- Top of a gripping head's frame; bolts the head under a swivel flange. Datum: the swivel axis, with y across the head.
- Flange above: a steel disc 200 mm across and 12 mm thick, with six M10 threads on a 100 mm circle, the first on the x axis. A spigot of 62.96 mm stands 5 mm proud, with a hose passage of 28 mm.
- A 12 mm screw tip stands 4 mm out of the disc at (0, -67.5).
- Below: two upright side plates, 6 mm thick and 150 mm long, their inner faces at y = ±92.
- Load: 1.1 kN down and 320 N m about y.
- The head must go back at the same angle after removal.
- 40 a year.

The spigot should centre the head, so that the screws only clamp. The plate has a 63 mm seat for it, which also lets the hoses through. Six 11 mm holes take M10 screws from below; with 320 N m and the weight, each side plate pulls down with about 1.9 kN, 95 mm from the plate's middle, and prises the middle against the disc, so the nearest screw, 43 mm out, pulls over 4 kN. A tightened M10 of class 8.8 clamps with about 25 kN.

The protruding screw tip is put to use: a 13.5 mm hole over it lets the head go on at one angle only.

At 160 × 214 mm the plate stands 9 mm past the side plates' outer faces and 5 mm past their ends, which gives the fillet welds a land. It is 8 mm thick, deeper than both the spigot and the screw tip. It can be thinner than the disc, though the disc backs it only where the 320 N m push the frame up. On the other half the plate holds by itself: moment and weight pull each side plate down with about 1.9 kN, 52 mm outside the nearest screws, which bends half the plate's width, less a screw hole, at about 130 N/mm². S235 yields at 235.

S235 is laser-cut, which suits a flat part that is welded. The spigot's seat is bored afterwards in the finished frame, so welding can't shift it.

The part in CadQuery (millimetres):

```python
"""Head plate. The stop screw's tip clocks it."""

import math
import cadquery as cq

CLEAR = {4: 4.5, 5: 5.5, 6: 6.6, 8: 9, 10: 11, 12: 13.5, 16: 17.5}


def circle_of(count, diameter, first=0):
    return [(diameter / 2 * math.cos(a), diameter / 2 * math.sin(a)) for a in (math.radians(first + 360 * k / count) for k in range(count))]


HOLDER_L = 40
HOLDER_W = 25
SWIVEL_TUBE = (80, 80, 3)
TOOL_PILOT = 63
TOOL_SCREWS = circle_of(6, 100)
SWIVEL_BRAKE_R = SWIVEL_TUBE[0] / 2 + HOLDER_L - HOLDER_W / 2
HEAD_PLATE = (160, 214)
FRAME_T = 8


def plate(w, h, radius, thick, *patterns):
    """A rounded plate with patterns (diameter, places) of through holes."""
    part = cq.Workplane("XY").rect(w, h).extrude(thick).edges("|Z").fillet(radius)
    for d, places in patterns:
        holes = cq.Workplane("XY").pushPoints(places).circle(d / 2).extrude(thick)
        part = part.cut(holes)
    return part


CENTRE = [(0, 0)]
STOP_AT = (0, -SWIVEL_BRAKE_R)

result = plate(*HEAD_PLATE, 6, FRAME_T, (TOOL_PILOT, CENTRE), (CLEAR[10], TOOL_SCREWS), (CLEAR[12], [STOP_AT]))
```
